Two parallel shafts raise a robot's deck, but only one is driven. A lever on each, joined by a rod, makes the second follow.

- Shaft: 30 mm, with a key 8 x 7 x 32 mm that stands 3 mm proud. The lever must not rattle on it.
- Along the shaft, 32.5 mm are free between a bush's flange and a circlip; the lever fills them but for about 0.5 mm.
- The rod pulls at 50 mm radius, 90° from the key, with up to 3.4 kN as the shafts swing 97° and back. The pull drops away when the deck is down.
- The rod's joint is held by an M12 x 45 screw, of which 22 mm are taken up by joint and spacer. There is no room for a nut behind the lever.
- Indoor, lightly oiled.
- Two per robot, 200 a year.

The key sets the demand. 3.4 kN at 50 mm is 170 N m, or 11.3 kN at the shaft's surface. Over the key's 24 mm of straight flank and 3 mm of height that is 157 MPa, which C45 takes. The lever is therefore 32 mm thick: the key bears over its full length, and the axial gap is filled to 0.5 mm.

It is milled from flat bar, with a broached keyway. The hub is 54 mm across, which leaves 8.7 mm of steel over the keyway. An M8 set screw there presses on the key, so the lever can't rattle when the rod's pull drops away.

The tip is 32 mm across and threaded M12 right through, so no nut is needed; the screw engages 23 mm. Straight tangents join hub and tip, an outline that one cutter can follow. The surface is blackened.

The model, in build123d:

```python
"""Lift lever."""

import math
from functools import cache
from build123d import *

LEVER_R = 50
SHAFT_D = 30
LEVER_T = 32
ARM_HUB_D = 54
ARM_TIP_D = 32
ROD_THREAD = (12, 28)
KEYS = {14: (5, 5, 3, 2.3), 19: (6, 6, 3.5, 2.8), 22: (6, 6, 3.5, 2.8), 30: (8, 7, 4, 3.3)}  # DIN 6885 by shaft: width, height, depth in shaft and hub
UP = (Align.CENTER, Align.CENTER, Align.MIN)
Z = (0, 0, 1)
CUT = Mode.SUBTRACT


def polar(d, angle):
    return d / 2 * math.cos(math.radians(angle)), d / 2 * math.sin(math.radians(angle))


def outline(*corners):
    """A face through corners (x, y) or (x, y, radius)."""
    with BuildSketch() as sketch:
        with BuildLine():
            Polyline(*[c[:2] for c in corners], close=True)
        make_face()
        for x, y, r in (c for c in corners if len(c) == 3):
            fillet(sketch.vertices().sort_by_distance((x, y, 0))[0], r)
    return sketch.sketch


def turned(*half):
    """Half a section through (radius, z), to revolve about z."""
    return Plane.XZ * outline(*half)


def keyed_bore(d, length):
    """Cuts a bore along z with its keyway toward +x, and a lead-in at both ends."""
    width, _, _, deep = KEYS[d]
    revolve(turned((0, 0), (d / 2 + 0.5, 0), (d / 2, 0.5), (d / 2, length - 0.5), (d / 2 + 0.5, length), (0, length)), Axis.Z, mode=CUT)
    Box(d / 2 + deep, width, length, align=(Align.MIN, Align.CENTER, Align.MIN), mode=CUT)


def arm_outline(tip, hub_d=ARM_HUB_D, tip_d=ARM_TIP_D):
    """Hub and tip, joined by their tangents."""
    reach, way = math.hypot(*tip), math.degrees(math.atan2(tip[1], tip[0]))
    lean = math.degrees(math.acos((hub_d - tip_d) / 2 / reach))
    at_tip = lambda a: tuple(p + q for p, q in zip(tip, polar(tip_d, a)))
    with BuildSketch() as sketch:
        with BuildLine():
            ThreePointArc(polar(hub_d, way + lean), polar(hub_d, way + 180), polar(hub_d, way - lean))
            Line(polar(hub_d, way - lean), at_tip(way - lean))
            ThreePointArc(at_tip(way - lean), at_tip(way), at_tip(way + lean))
            Line(at_tip(way + lean), polar(hub_d, way + lean))
        make_face()
    return sketch.sketch


def set_screw_hole(d, z):
    with Locations(Location((0, 0, z), (0, 90, 0))):
        Cylinder(4, d, align=UP, mode=CUT)


def arm(tip, hole, t):
    with BuildPart() as part:
        extrude(arm_outline(tip), t, dir=Z)
        keyed_bore(SHAFT_D, t)
        with Locations(tip):
            Cylinder(hole / 2, t, align=UP, mode=CUT)
        set_screw_hole(ARM_HUB_D, t / 2)
    return part.part


@cache
def make_lift_lever():
    return arm((0, -LEVER_R), ROD_THREAD[0], LEVER_T)


result = make_lift_lever()
```
